Under the frame of a small caged quadcopter, this part carries a battery pack of 60 x 30 x 24 mm, which pulls with 40 N downward, sideways or lengthwise in a fall. It fastens to four M2 threads on a 19 mm circle, at 0, 90, 180 and 270 degrees from the pack's long axis, and must come off from below because electronics cover the frame's top. The cage's lowest bars are 70 mm under the frame, and 18 mm must stay free beneath the pack and its 1.4 mm tray. A 15 mm strap holds the pack against a 1 mm pad; a receiver of 18 x 10 x 3 mm and a capacitor 10 mm in diameter and 16 mm long, held by a 2.5 mm cable tie, also need a place. The club builds 20 a year.

A box 30 x 30 x 24 mm, open on one side, hangs the pack low and leaves just under 20 mm free beneath its tray. Its front wall takes the receiver, and two slots in the rear wall take the capacitor's tie.

The floor is 65 mm long and ends in lips that hold the pack lengthwise with 0.5 mm of play at each end. A lip is 2 mm thick and 7 mm deep: 40 N at its tip gives 320 N mm in the 2 mm floor behind it, over 20 mm³, or 16 MPa. The part is printed solid in ABS on its closed side wall, so box, floor and lips all lie within each layer, and the pulls downward and lengthwise run along the layers.

The strap runs over the floor, out through a 17 mm slot in the closed wall and through the open side. The four screws sit in the 2.4 mm top, and 5.5 mm holes in the floor let screws, washers and driver through from below.

CAD program (CadQuery, mm):

```python
"""Battery support. A short box, open on the left, that hangs under the platform; its top is z = 0. Its floor runs the pack's length and ends in two lips."""

import cadquery as cq

SUPPORT_PCD = 19
M2_HOLE = 2.4
TIE_SLOT = (1.4, 3.2)
BATTERY = (60, 30, 24)
BATTERY_PLAY = 0.5
SUPPORT_L, SUPPORT_W, SUPPORT_H, SUPPORT_WALL, SUPPORT_TOP, SUPPORT_FLOOR = 30, 30, 24, 1.6, 2.4, 2
LIP_T, LIP_H, LIP_ROUND = 2, 7, 1.5  # a lip at each end of the floor stops the pack
DRIVER_HOLE = 5.5  # screws, washers and driver pass through floor and pad
SUPPORT_HOLE, SUPPORT_HOLE_Z = 8, -12
STRAP_SLOT = (17, 2.6)
CAP_Y = -7
CAP_TIE_Z, CAP_TIE_SPACING = -14, 6

inside, tip = BATTERY[0] / 2 + BATTERY_PLAY, -SUPPORT_H - LIP_H
side = [(SUPPORT_L / 2, 0), (SUPPORT_L / 2, SUPPORT_FLOOR - SUPPORT_H), (inside + LIP_T, SUPPORT_FLOOR - SUPPORT_H), (inside + LIP_T, tip),
        (inside + LIP_T / 2, tip), (inside, tip + LIP_T), (inside, -SUPPORT_H)]
support = (
    cq.Workplane("XZ")
    .polyline(side + [(-x, z) for x, z in reversed(side)])
    .close()
    .extrude(SUPPORT_W / 2, both=True)
    .edges("|Y")
    .filter(lambda e: e.Center().z > -SUPPORT_H - 1)
    .fillet(LIP_ROUND)
)

cavity = (
    cq.Workplane("XZ", origin=(0, SUPPORT_WALL - SUPPORT_W / 2, (SUPPORT_FLOOR - SUPPORT_H - SUPPORT_TOP) / 2))
    .rect(SUPPORT_L - 2 * SUPPORT_WALL, SUPPORT_H - SUPPORT_TOP - SUPPORT_FLOOR)
    .extrude(-SUPPORT_W)
    .edges("|Y")
    .fillet(0.6)
)
rear_hole = cq.Workplane("XZ").center(0, SUPPORT_HOLE_Z).circle(SUPPORT_HOLE / 2).extrude(SUPPORT_W)
strap_slot = (
    cq.Workplane("XZ")
    .center(0, -SUPPORT_H + SUPPORT_FLOOR + STRAP_SLOT[1] / 2)
    .rect(*STRAP_SLOT)
    .extrude(SUPPORT_W)
    .edges("|Y")
    .fillet(0.8)
)
# slots in the rear wall for the capacitor's tie
tie_slots = (
    cq.Workplane("YZ")
    .center(CAP_Y, CAP_TIE_Z)
    .rarray(CAP_TIE_SPACING, 1, 2, 1)
    .rect(*TIE_SLOT)
    .extrude(-SUPPORT_L)
)
screw_holes = cq.Workplane("XY").polarArray(SUPPORT_PCD / 2, 0, 360, 4).circle(M2_HOLE / 2).extrude(-SUPPORT_TOP)
driver_holes = (
    cq.Workplane("XY", origin=(0, 0, -SUPPORT_H))
    .polarArray(SUPPORT_PCD / 2, 0, 360, 4)
    .circle(DRIVER_HOLE / 2)
    .extrude(SUPPORT_FLOOR)
)

result = (
    support.cut(cavity)
    .cut(rear_hole)
    .cut(strap_slot)
    .cut(tie_slots)
    .cut(screw_holes)
    .cut(driver_holes)
)
```
